- Weather cover over a mower's satellite antenna, the highest point of the machine.
- Must let satellite signals through from the whole sky.
- Datum: the seam plane to the tray below, on the antenna's axis; x to the rear, z up.
- Tray: rounded outline about 180 x 148 mm, rim 0.4 below the seam. A foam cord 2.5 thick runs 4.1 inside the outline and is to be squeezed to 1.75 at the seam.
- Four tray posts at x -38 and 46, y ±32, take 2.9 mm screws from below. An aluminium ground plane lies on them, its top at z 1.8, and must be held down.
- Antenna: 50 x 50 mm, top at z 13.8.
- Whole mower at most 370 mm high; the seam is 299 above the ground.
- Sun, rain, hail, brushing branches. 8,000 a year.

Signals decide the material: ASA, with a pigment free of metal, is transparent to them and stands years of sun. The wall is an even 2.4 mm, so no rib or thick patch lies over the antenna.

The top is domed and sheds water. It rises about 33 mm above the seam, which puts it at 332 mm over the ground and leaves more than 10 mm of air above the antenna.

A flat lip, 8 mm wide, runs round the foot and presses the cord over its full width. It is just over 4 mm thick, so that it stays flat between the screws, and it runs into the wall without a thin edge.

Four bosses reach down to z 1.8. They clamp the ground plane on the tray's posts, so the same four screws hold dome and antenna, and no hole breaks the outer skin. Their 2.3 mm pilot holes run up almost to the wall, to z 22 in front and z 24 behind, which leaves about 3 mm of plastic over them. Holes 16 mm deep would core only the lower part of the bosses: the last 4.5 mm under the wall in front and 6 mm behind would be solid, 6.4 mm thick against a wall of 2.4, and would show as sink marks on the top. The rings left round the holes are 2.3 mm thick at their roots. That is less than the wall, but more than the 1.4 mm or so that leaves no mark at all, so the top gets a fine grain from the mould, which hides a faint one. The mould opens straight up and down.

CAD program (CadQuery, mm):

```python
"""Receiver dome. The origin lies on the ground under the antenna's axis, so the seam is at z = 299; x to the rear, z up."""

import math
import cadquery as cq

SMALL_BOSS = 6.5
SMALL_PILOT = 2.3
RECEIVER = [(-95, 0, 300), (-88, 57, 22), (-4, 79, 300), (81, 59, 22), (89, 0, 300)]
DOME_TOP = [
    [(-74, 0, 317), (-73, 20, 316), (-71, 35, 314), (-70, 42, 313)],
    [(-60, 0, 322), (-60, 21, 321), (-60, 38, 318), (-60, 46, 315)],
    [(-32, 0, 329), (-32, 24, 328), (-32, 44, 323), (-32, 53, 319)],
    [(0, 0, 333), (0, 25, 332), (0, 46, 326), (0, 56, 322)],
    [(32, 0, 331), (32, 24, 330), (32, 44, 326), (32, 52, 323)],
    [(58, 0, 327), (57, 22, 326), (56, 39, 323), (55, 46, 322)],
    [(68, 0, 324), (67, 21, 324), (65, 36, 322), (63, 43, 321)],
]
RECEIVER_SEAM = 299
DOME_SCREWS = [(-38, 32), (46, 32)]
GROUND_PLANE_Z = 300


def slope(angle):
    return math.tan(math.radians(angle))


def both(half):
    """An outline from its right half."""
    return [*half, *[(p[0], -p[1], *p[2:]) for p in reversed(half) if p[1]]]


def paired(spots):
    """Each spot and its mirror image on the left."""
    return [(p[0], side * p[1], *p[2:]) for p in spots for side in ((1, -1) if p[1] else (1,))]


def outline(corners, grow=0, z=0):
    """A closed line through corners (x, y, radius), moved outward by grow."""
    spots = [cq.Vector(c[0], c[1], z) for c in corners]
    count = len(spots)
    sense = math.copysign(1, sum(spots[k - 1].cross(spots[k]).z for k in range(count)))
    bends = []
    for k, spot in enumerate(spots):
        before, after = spot - spots[k - 1], spots[(k + 1) % count] - spot
        a, b = before.normalized(), after.normalized()
        turn = math.atan2(a.cross(b).z, a.dot(b))
        half = abs(math.tan(turn / 2))
        radius = min(corners[k][2], 0.48 * min(before.Length, after.Length) / half) if half > 1e-6 else 0
        radius = radius and max(radius + grow * sense * math.copysign(1, turn), 0.3)
        tip = spot + (a + b).cross(cq.Vector(0, 0, sense)) * (grow / (1 + a.dot(b)))
        middle = tip + (b - a).normalized() * (radius * (1 / math.cos(turn / 2) - 1)) if radius else None
        bends.append((tip - a * (radius * half), middle, tip + b * (radius * half)))
    edges = []
    for k, (start, middle, end) in enumerate(bends):
        edges.append(cq.Edge.makeLine(bends[k - 1][2], start))
        if middle is not None:
            edges.append(cq.Edge.makeThreePointArc(start, middle, end))
    return cq.Wire.assembleEdges(edges)


def stack(corners, levels):
    """An outline carried through levels (z, grow)."""
    return cq.Solid.makeLoft([outline(corners, grow, z) for z, grow in levels], True)


def prism(corners, z0, z1, grow=0, draft=0):
    """An outline from z0 to z1; with draft it narrows toward z1."""
    if draft:
        return stack(corners, [(z0, grow), (z1, grow - abs(z1 - z0) * slope(draft))])
    return cq.Solid.extrudeLinear(outline(corners, grow, z0), [], cq.Vector(0, 0, z1 - z0))


def peg(x, y, d, z0, z1, draft):
    """A round of diameter d at z0; it narrows toward z1."""
    height = abs(z1 - z0)
    return cq.Solid.makeCone(
        d / 2, d / 2 - height * slope(draft), height, cq.Vector(x, y, z0), cq.Vector(0, 0, math.copysign(1, z1 - z0))
    )


def along(poles, count=12):
    """Points along the cubic curve with these four poles."""
    a, b, c, d = poles
    steps = [k / (count - 1) for k in range(count)]
    return [a * (1 - t) ** 3 + b * (3 * t * (1 - t) ** 2) + c * (3 * t**2 * (1 - t)) + d * t**3 for t in steps]


def patch_face(poles):
    """The face of one cubic patch with 4 x 4 poles."""
    rows = [along(row) for row in poles]
    points = [along(column) for column in zip(*rows)]
    return cq.Face.makeSplineApprox(points, tol=1e-4, minDeg=3, maxDeg=8)


def sew(faces, scale=1000):
    """The solid within faces that meet to about 0.001 mm; they are joined at a small scale, as makeShell's tolerance is fixed."""
    shell = cq.Shell.makeShell([face.scale(1 / scale) for face in faces])
    return cq.Solid.makeSolid(shell.scale(scale))


class Skin:
    """A styled surface, smoothed from the right half of a net of points. walls hangs rings (out, down) from the net's rim, at stations counted from the nose."""

    def __init__(self, rows, walls):
        n, m = len(rows) - 1, len(rows[0]) - 1
        self.points = {(i, side * j): cq.Vector(x, side * y, z) for i, row in enumerate(rows) for j, (x, y, z) in enumerate(row) for side in (1, -1)}
        self.quads = [((i, j), (i + 1, j), (i + 1, j + 1), (i, j + 1)) for i in range(n) for j in range(-m, m)]
        self.hang(walls, [(0, j) for j in range(m)] + [(i, m) for i in range(n)] + [(n, j) for j in range(m, -1, -1)])
        sides = {(q[k - 1], q[k]) for q in self.quads for k in range(4)}
        self.rim = {a: b for a, b in sides if (b, a) not in sides}
        normals = {key: cq.Vector(0, 0, 0) for key in self.points}
        for quad, p in zip(self.quads, self.patches(self.points)):
            for key, (i, j, di, dj) in zip(quad, ((0, 0, 1, 1), (3, 0, -1, 1), (3, 3, -1, -1), (0, 3, 1, -1))):
                normals[key] += (p[i + di][j] - p[i][j]).cross(p[i][j + dj] - p[i][j]).normalized() * (di * dj)
        normals = {key: v.normalized() for key, v in normals.items()}
        smooth = {key: p[i][j] for quad, p in zip(self.quads, self.patches(normals)) for key, (i, j) in zip(quad, ((0, 0), (3, 0), (3, 3), (0, 3)))}
        self.normals = {key: v * (1 / v.dot(smooth[key])) for key, v in normals.items()}

    def hang(self, walls, half):
        loop = half + [(i, -j) for i, j in half[-2:0:-1]]
        for k, key in enumerate(loop):
            station = min(k, len(loop) - k)
            a, b = max(s for s in walls if s <= station), min(s for s in walls if s >= station)
            t = (station - a) / max(b - a, 1)
            here, following = self.points[key], loop[(k + 1) % len(loop)]
            way = (self.points[following] - here).normalized() + (here - self.points[loop[k - 1]]).normalized()
            out = cq.Vector(-way.y, way.x, 0).normalized()
            for r, (p, q) in enumerate(zip(walls[a], walls[b])):
                self.points[(*key, r)] = here + out * (p[0] + (q[0] - p[0]) * t) - cq.Vector(0, 0, p[1] + (q[1] - p[1]) * t)
                above = (r - 1,) if r else ()
                self.quads.append(((*key, *above), (*following, *above), (*following, r), (*key, r)))

    def patches(self, points):
        """The 4 x 4 poles of one cubic patch for each mesh of the net."""
        back = {b: a for a, b in self.rim.items()}
        meshes = {key: sum(key in q for q in self.quads) for key in points}
        inner, at_side, at_corner = {}, {}, {}
        for quad in self.quads:
            for k, key in enumerate(quad):
                n = 4 if key in back else meshes[key]
                pole = (points[key] * n + (points[quad[k - 1]] + points[quad[k - 3]]) * 2 + points[quad[k - 2]]) * (1 / (n + 5))
                inner[quad, key] = pole
                at_corner[key] = at_corner.get(key, cq.Vector(0, 0, 0)) + pole * (1 / n)
                for other in (quad[k - 1], quad[k - 3]):
                    at_side[key, other] = at_side.get((key, other), cq.Vector(0, 0, 0)) + pole * 0.5
        for a, b in self.rim.items():
            at_side[a, b], at_side[b, a] = (points[a] * 2 + points[b]) * (1 / 3), (points[b] * 2 + points[a]) * (1 / 3)
            at_corner[a] = points[a] if meshes[a] == 1 else (points[back[a]] + points[a] * 4 + points[b]) * (1 / 6)
        return [[[at_corner[a], at_side[a, d], at_side[d, a], at_corner[d]],
                 [at_side[a, b], inner[q, a], inner[q, d], at_side[d, c]],
                 [at_side[b, a], inner[q, b], inner[q, c], at_side[c, d]],
                 [at_corner[b], at_side[b, c], at_side[c, b], at_corner[c]]] for q in self.quads for a, b, c, d in [q]]

    def layer(self, top, bottom):
        """The solid between two depths under the surface."""
        outer, inner = (self.patches({key: p - self.normals[key] * depth for key, p in self.points.items()}) for depth in (top, bottom))
        faces = [patch_face(p) for p in outer + inner]
        for quad, *pair in zip(self.quads, outer, inner):
            borders = [([row[0] for row in p], p[3], [row[3] for row in p], p[0]) for p in pair]
            for k in range(4):
                if self.rim.get(quad[k]) == quad[k - 3]:
                    faces.append(cq.Face.makeRuledSurface(cq.Edge.makeBezier(borders[0][k]), cq.Edge.makeBezier(borders[1][k])))
        return sew(faces)


def clip(shapes, layer):
    """Bosses and ribs that run up past the surface, ended at a layer inside its wall."""
    reach = lambda shape: max(v.Z for v in shape.Vertices())
    end = min(map(reach, shapes)) - 0.1
    return [s for shape in shapes for s in shape.cut(layer).Solids() if reach(s) < end]


def boss(x, y, root, tip, d):
    """A drafted boss, d across at its tip."""
    return peg(x, y, d + 2 * abs(tip - root) * slope(0.6), root, tip, 0.6)


def pilot(x, y, mouth, end, d):
    return peg(x, y, d, mouth, end, 0.55)


def dome_skin():
    wall = lambda high: [(4, 1.5), (9, high * 0.5), (14.5, high), (15.5, high + 9)]
    return Skin(DOME_TOP, {0: wall(12), 3: wall(8), 6: wall(17), 9: wall(16), 12: wall(19)})


def make_receiver_dome():
    plan, skin = both(RECEIVER), dome_skin()
    core = skin.layer(0.8, 1.2)
    below = cq.Workplane("XY", origin=(0, 0, 280)).rect(240, 200).extrude(RECEIVER_SEAM + 2 - 280)
    dome = cq.Workplane(obj=skin.layer(0, 2.4)).cut(below)

    lip = stack(plan, [(RECEIVER_SEAM + z, grow) for z, grow in ((0, 0), (3.2, -0.2), (4.2, -1.2), (4.35, -9))])
    backing = prism(plan, RECEIVER_SEAM + 1, RECEIVER_SEAM + 20, -5.4)  # runs the lip's inner face up into the wall
    mouth = prism(plan, RECEIVER_SEAM - 1, RECEIVER_SEAM + 21, -8, 2)
    for part in [*lip.cut(mouth).Solids(), *clip([backing.cut(mouth)], core)]:
        dome = dome.union(part)

    for part in clip([boss(x, y, 345, GROUND_PLANE_Z + 0.8, SMALL_BOSS - 0.5) for x, y in paired(DOME_SCREWS)], core):
        dome = dome.union(part)
    for x, y in paired(DOME_SCREWS):
        # almost to the wall, so that no solid root sinks the top
        dome = dome.cut(pilot(x, y, GROUND_PLANE_Z + 0.8, RECEIVER_SEAM + (22 if x < 0 else 24), SMALL_PILOT))
    return dome


result = make_receiver_dome()
```
